The cable and air hose of a lifting robot arrive in a conduit at the front of a fixed square column. They leave in a braid that hangs in a loop on its right side. This part holds both ends. Positions are from the column's axis, x to the right and y to the rear; heights are above the floor.

- Column faces at y = -81.5 and x = 81.5; the corner between them is bevelled 10 mm x 45°. M5 threads in the front face at x = 56, heights 663 and 693 mm.
- Conduit: 28 mm across, upright at (62, -104), held at 719 mm. Its cap comes from the front, with M4 screws 39 mm apart.
- Braid: 19 mm across, upright at (112, -30), held at 719 mm. Its cap comes from the right, with M4 screws 30 mm apart.
- Adjusting screws in the column at 759 mm stay reachable.
- A snag may pull with 50 N. 150 a year.

The two clamps face different ways round a corner, which would take several pieces in sheet metal. At 150 a year I print the bracket in one piece from nylon powder.

A 7 mm foot, 40 x 80 mm, lies on the front face, with countersunk holes for its two screws. Above them stands the conduit's half clamp. From there an arm 24 mm high bends round the column's corner, half a millimetre off the side face, to the braid's half clamp. At the corner it is about 10 mm thick. A 50 N snag at some 60 mm bends it with 3 N m, at worst 3000 / 400 = 7.5 MPa.

Both beds stop 0.5 mm short of the cable's axis, so that the caps can pinch. Their screws go into brass inserts, since threads in nylon wear when clamps are reopened. The top ends at 731 mm, below the adjusting screws.

The part in OpenSCAD (millimetres):

```openscad
// Conduit bracket. It clamps the conduit's end, and behind the column's corner the fixed end of the loop.

$fn = 96;
eps = 0.5;

outer_w = 163;

// Clamps, split round their cable; span: between the two screws
conduit_bore = 28;
conduit_span = 39;
conduit_w = 50;
conduit_length = 24;
trunk_bore = 19;
trunk_span = 30;
trunk_w = 41;
clamp_slit = 1;

conduit_at = [62, -104];
eye_z = 719;
loop_x = 112;
loop_fixed = -30;

screw_drops = [26, 56];
screw_clear = 5.5;
screw_sink = 2.24 * 5;
plate_t = 7;

seat = loop_x - clamp_slit / 2;
half = trunk_w / 2;

// Clearance hole for an ISO 10642 head, down from z = 0.
module sunk(d, sink, depth) {
    translate([0, 0, -depth])
        cylinder(d = d, h = depth + eps);
    cone_h = (sink - d) / 2;
    translate([0, 0, -cone_h])
        cylinder(d1 = d, d2 = sink + 2 * eps, h = cone_h + eps);
}

// The cable's bed, and the holes for two inserts.
module clamp_seat(bore, span) {
    cylinder(d = bore, h = conduit_length + 2 * eps, center = true);
    for (y = [-span / 2, span / 2])
        translate([-clamp_slit / 2, y, 0])
            rotate([0, 90, 0])
                translate([0, 0, -10])
                    cylinder(d = 4.96, h = 10 + eps);
}

module body() {
    translate([conduit_at.x - 4 - 40 / 2, -outer_w / 2 - plate_t, eye_z + conduit_length / 2 - 80])
        cube([40, plate_t, 80]);

    depth = -outer_w / 2 - conduit_at.y - clamp_slit / 2;
    translate([conduit_at.x - conduit_w / 2, -outer_w / 2 - depth, eye_z - conduit_length / 2])
        cube([conduit_w, depth, conduit_length]);

    translate([0, 0, eye_z - conduit_length / 2])
        linear_extrude(conduit_length)
            polygon([
                [78, -90], [86, -90], [94, -70],
                [94, loop_fixed - half], [seat, loop_fixed - half],
                [seat, loop_fixed + half], [82, loop_fixed + half],
                [82, -72], [78, -77]
            ]);
}

difference() {
    body();

    translate([conduit_at.x, conduit_at.y, eye_z])
        rotate([0, 0, -90])
            clamp_seat(conduit_bore, conduit_span);

    translate([loop_x, loop_fixed, eye_z])
        clamp_seat(trunk_bore, trunk_span);

    for (drop = screw_drops)
        translate([conduit_at.x - 6, -outer_w / 2 - plate_t, eye_z - drop])
            rotate([90, 0, 0])
                sunk(screw_clear, screw_sink, plate_t + 1);
}
```
